- Carries one server fan, so that it drops into a cage and plugs in without tools.
- Datum: fan centre line in plan, and the cage's top face.
- Fan: 60 wide, 60 high, 38 deep along the airflow; its top is 14 below the datum. Mounting holes are 25 to each side and 25 above the fan's centre; the screws are 4.8 x 10.
- Cage window: 62.6 wide, 46 deep; windows repeat every 65.
- The server's cover is 3.3 above the cage.
- Latch, a separate part: foot 1.5 thick on the fan's top, with two 2.8 mm pegs, 3.5 high, at 11 to the right and 5 to front and rear. Its arm and finger tab rise through the lid, 18 wide, from 20.8 to 31 right.
- The fan's plug, underneath, is pushed home by hand through the lid.
- Warm air; flame-retardant. 1.2 million a year.

The fan's own body is stiff, so the box needs only a front, a rear and a lid. The sides stay open, because the window leaves just 1.3 mm a side around the fan. It is moulded in flame-retardant PC-ABS; two slides form the outer faces and the 56 mm air openings.

The fan enters from below. The walls are 39.4 mm apart at the foot and close in with 0.5° of draft, so the fan enters loosely and sits closely at its top. Two screws through the front wall hold it.

Corner ribs guide the box through the window with 0.2 mm to spare at front and rear. The 2 mm lid overlaps the window by 1.5 mm at each of those edges and stops the box there, 1.3 mm under the cover.

Two bosses under the lid take the latch's pegs. They end 1.5 mm above the fan, so they trap the latch's foot, and the hand's push reaches the fan through them.

The part in FreeCAD (millimetres):

```python
"""Fan box. x = y = 0 is the fan's centre line, and -y the front; z = 0 is the server's underside, 83 below the cage's top face."""

import math

import FreeCAD as App
import Part
from FreeCAD import Vector

SIDES = (-1, 1)
DRAFT = 0.6
FAN = 60
FAN_L = 38
FAN_HOLE = 25
FAN_Z = 39
FAN_CAGE_Z = (8, 83)
FAN_WINDOW = (31.3, 23)
FAN_PEGS = [(11, -5), (11, 5)]

half, top, foot, face = FAN_WINDOW[0] - 0.3, FAN_CAGE_Z[1], FAN_Z - FAN / 2, FAN_L / 2 + 2.6
peg_end = FAN_Z + FAN / 2 + 1.5


def prism(points, direction):
    return Part.Face(Part.makePolygon(points + points[:1])).extrude(direction)


def rounded_box(length, width, height, radius, z):
    block = Part.makeBox(length, width, height, Vector(-length / 2, -width / 2, z))
    upright = [e for e in block.Edges if e.BoundBox.ZLength > height / 2]
    return block.makeFillet(radius, upright)


# front and back walls, thicker towards the top
inner = FAN_L / 2 + 0.7
inner_top = inner - (top - foot) * math.tan(math.radians(0.5))
parts = []
for s in SIDES:
    profile = [
        Vector(-half, s * inner, foot),
        Vector(-half, s * face, foot),
        Vector(-half, s * face, top),
        Vector(-half, s * inner_top, top),
    ]
    parts.append(prism(profile, Vector(2 * half, 0, 0)))

# guide ribs
for sx in SIDES:
    for sy in SIDES:
        corner = Vector(sx * (half - 0.8) - 0.8, sy * (face + 0.6) - 0.6, foot)
        parts.append(Part.makeBox(1.6, 1.2, top - foot, corner))

plate = rounded_box(2 * half, 2 * FAN_WINDOW[1] + 3, 2, 1, top)
for s in SIDES:
    window = [(s * half, -13), (s * 19, -10.5), (s * 19, 10.5), (s * half, 13)]
    plate = plate.cut(prism([Vector(x, y, top) for x, y in window], Vector(0, 0, 2)))

groove = rounded_box(1.4, 15, 0.5, 0.6, top + 1.5)
groove.rotate(Vector(0, 0, 0), Vector(0, 0, 1), -15)
for u in (-4, 0, 4):
    plate = plate.cut(groove.translated(Vector(u, 0, 0)))
parts.append(plate)

# pegs hang from the plate and narrow downwards, their holes narrow upwards
peg_l = top - peg_end
narrowing = peg_l * math.tan(math.radians(DRAFT))
cuts = []
for x, y in FAN_PEGS:
    end = Vector(x, y, peg_end)
    parts.append(Part.makeCone(5.6 / 2 - narrowing, 5.6 / 2, peg_l, end))
    cuts.append(Part.makeCone(3 / 2, 3 / 2 - narrowing, peg_l, end))

box = parts[0].multiFuse(parts[1:]).removeSplitter()

cuts.append(Part.makeCylinder(56 / 2, 2 * face, Vector(0, -face, FAN_Z), Vector(0, 1, 0)))
for s in SIDES:
    centre = Vector(s * FAN_HOLE, 0, FAN_Z + FAN_HOLE)
    cuts.append(Part.makeCylinder(5 / 2, face, centre, Vector(0, -1, 0)))
for tool in cuts:
    box = box.cut(tool)

result = box.removeSplitter()
Part.show(result)
```
